Inside a serving robot, the main circuit board lies flat on a deck under the figure's waist, where a spilled drink may find its way in. This part keeps drips off the board. From the board's middle and the deck's top, the board measures 110 mm across by 92 front to back, and its leads arch up to 96 mm and leave toward the front and the back. Three of those at the front then turn off to the sides, one to the amplifier beside the board, 34 mm up, and two to sensors in the robot's shell, 46 mm up. The deck has M4 threads 82 mm to each side, 28 mm ahead and behind. Two 20 mm posts rise 104 mm to each side, 19 mm ahead of the middle, and lean 17 mm inward by 118 mm up, where other cables cross. It is fitted from the front after the wiring is done, 300 times a year.

Nothing loads this part but its own weight and some water, so 1 mm aluminium sheet will do. It needs no paint to stay clean inside the robot.

The leads leave at front and back, so those ends stay open, and the legs stand at the left and right. That also lets the cover slide in over a wired board, once the three leads that turn off to the sides are unplugged at their far ends. They would catch on the legs, and are plugged in again when the cover is in place. The legs are 72 mm from the middle, and their feet end at 90 mm, 4 mm short of the posts.

The roof's underside is 102 mm up, 6 mm over the highest lead. The roof is 124 x 108 mm and so overhangs the board by 7 mm at the sides and 8 at front and back. At the two open ends an upturned lip keeps water from running down onto the leads and sends it off at the sides. The lips end at 110 mm, below the crossing cables.

The blank is a laser-cut cross. The lips are bent first, then the feet, then the legs.

The part in CadQuery (millimetres):

```python
"""Drip cover."""

import cadquery as cq

DRIP_T, DRIP_H, DRIP_HALF, DRIP_FOOT, DRIP_LEG_W, DRIP_ROOF, DRIP_LIP = 1, 102, 72, 90, 72, (124, 108), 8
DRIP_SCREWS = [(x, y) for x in (-82, 82) for y in (-28, 28)]
CLEAR = {3: 3.4, 4: 4.5, 5: 5.5, 6: 6.6, 8: 9}  # ISO 273, medium


def bent_sheet(path, t, width):
    """Bent sheet along a middle line of (x, z) corners, centred on y; the inside radius is one thickness."""
    points = [cq.Vector(x, z, 0) for x, z in path]
    ways = [(b - a).normalized() for a, b in zip(points, points[1:])]
    lefts = [cq.Vector(-way.y, way.x, 0) * (t / 2) for way in ways]
    shifts = [lefts[0], *(a + b for a, b in zip(lefts, lefts[1:])), lefts[-1]]
    left, right = ([(p + shift * side).toTuple()[:2] for p, shift in zip(points, shifts)] for side in (1, -1))
    sheet = cq.Workplane("XZ").polyline(left + right[::-1]).close().extrude(width / 2, both=True)
    for k in range(1, len(path) - 1):
        inside, outside = (left[k], right[k]) if ways[k - 1].cross(ways[k]).z > 0 else (right[k], left[k])
        for (x, z), r in ((inside, t), (outside, 2 * t)):
            sheet = sheet.edges(cq.selectors.NearestToPointSelector((x, 0, z))).fillet(r)
    return sheet


def hat(half, foot, height, t):
    """The middle line of a hat-shaped strap that is height high inside."""
    side = [(foot, t / 2), (half, t / 2), (half, height + t / 2)]
    return [(-x, z) for x, z in side] + side[::-1]


DRIP_LEGS = hat(DRIP_HALF, DRIP_FOOT, DRIP_H, DRIP_T)
DRIP_LIPS = [(end * DRIP_ROOF[1] / 2, DRIP_H + z) for end, z in ((-1, DRIP_LIP), (-1, DRIP_T / 2), (1, DRIP_T / 2), (1, DRIP_LIP))]

legs = bent_sheet(DRIP_LEGS, DRIP_T, DRIP_LEG_W)
roof = bent_sheet(DRIP_LIPS, DRIP_T, DRIP_ROOF[0]).rotate((0, 0, 0), (0, 0, 1), 90)
screws = cq.Workplane("XY").pushPoints(DRIP_SCREWS).circle(CLEAR[4] / 2).extrude(DRIP_H)

result = legs.union(roof).cut(screws)
```
